A folding leg of a wearable chair has two steel pins through its knee, and on one cheek their clipped ends need a smooth cover that keeps out mud and does not catch clothing. From the hinge pin's axis, with the stop pin 57.4 mm along the line, the cheek's flat face is rounded to 14.5 mm radius about the hinge pin and 19.5 mm about the stop pin; the pins stand up to 2.8 mm proud, and their clips are 16 and 14 mm across. The face has a 3 mm round hole 70 mm along the line and two slots, 4.2 mm along it and 3.2 mm across, at 36 mm along and 8 mm to each side, all 5.6 mm deep with positions that scatter by 0.2 mm, and the 40,000 covers a year carry no load beyond knocks.

Nothing here carries load, so the cover is a thin shell of unfilled PA6, from a plain two-plate mould that parts at the rim.

It follows the cheek's outline and is 4.2 mm high with a 1.2 mm wall. That leaves 3 mm inside, 0.2 mm more than the tallest pin end. A 3 mm radius round the edge lets cloth slide off.

Three pegs, 5 mm long, hold it without screws or glue. The one in the round hole sets the position. The other two have about 0.6 mm of freedom each way along their slots, which takes up the 0.2 mm scatter in that direction. Across the slots they have only 0.08 mm each way. There the cover turns a little about the round peg, and the 0.4 mm chamfers on the pegs' ends lead them in and bend them over by what is left, so the scatter cannot stop them entering. The round peg is only 0.04 mm oversize, so small crush ribs do the gripping: they are 0.24 mm tight across the hole and the slots. The ribs stop 1 mm short of the pegs' ends, which lets the cover find its place before it is pressed home.

The model, in build123d:

```python
"""Cheek cover."""

from math import acos, cos, hypot, sin
from build123d import *

STOP_Y, STOP_Z = 33, -47
LOBE_TOP_R, LOBE_LOW_R = 14.5, 19.5
LOBE_L = hypot(STOP_Y, STOP_Z)
COVER_T, COVER_WALL, COVER_EDGE = 4.2, 1.2, 3
PEG_PRESS, PEG_CRUSH = 0.04, 0.24  # oversize of the covers' pegs, and across their ribs
PEG_D, PEG_L, ROUND_PEG, SLOT_PEGS = 3, 5, (70, 0), [(36, -8), (36, 8)]  # along and across the lobe
PEG_SLOT_W = 3.2
PEGS = [ROUND_PEG, *SLOT_PEGS]
UP = (Align.CENTER, Align.CENTER, Align.MIN)


def outline(*corners, mode=Mode.ADD):
    """A polygon through corners given either way round."""
    area = sum(a[0] * b[1] - a[1] * b[0] for a, b in zip(corners, corners[1:] + corners[:1]))
    return Polygon(*(corners if area > 0 else corners[::-1]), align=None, mode=mode)


def lobe(inset=0, top=LOBE_TOP_R, low=LOBE_LOW_R, length=LOBE_L):
    """Outline of a hinge cheek, from the hinge pin along x to the stop pin."""
    top, low = top - inset, low - inset
    turn = acos((top - low) / length)
    a, b = (top * cos(turn), top * sin(turn)), (length + low * cos(turn), low * sin(turn))
    with BuildSketch() as sketch:
        with BuildLine():
            ThreePointArc(a, (-top, 0), (a[0], -a[1]))
            Line((a[0], -a[1]), (b[0], -b[1]))
            ThreePointArc((b[0], -b[1]), (length + low, 0), b)
            Line(b, a)
        make_face()
    return sketch.sketch


def cover_room():
    with BuildPart() as room:
        extrude(lobe(COVER_WALL), amount=COVER_T - COVER_WALL)
        fillet(room.edges().group_by(Axis.Z)[-1], COVER_EDGE - COVER_WALL)
    return room.part


with BuildPart() as cover:
    extrude(lobe(), amount=COVER_T)
    fillet(cover.edges().group_by(Axis.Z)[-1], COVER_EDGE)
    add(cover_room(), mode=Mode.SUBTRACT)
    with Locations((0, 0, -PEG_L)), Locations(PEGS):
        Cylinder((PEG_D + PEG_PRESS) / 2, PEG_L + COVER_T - COVER_WALL, align=UP)
    chamfer(cover.edges().group_by(Axis.Z)[0], 0.4)
    with BuildSketch(Plane.XY.offset(COVER_T - COVER_WALL)):  # crush ribs: four for the round hole, and two across each slot
        with Locations(ROUND_PEG):
            RegularPolygon((PEG_D + PEG_CRUSH) / 2, 4, rotation=45)
        with Locations(SLOT_PEGS):
            tip = (PEG_SLOT_W + PEG_CRUSH) / 2
            outline((PEG_D / 3, 0), (0, tip), (-PEG_D / 3, 0), (0, -tip))
    extrude(amount=COVER_WALL - COVER_T - PEG_L + 1)

result = cover.part
```
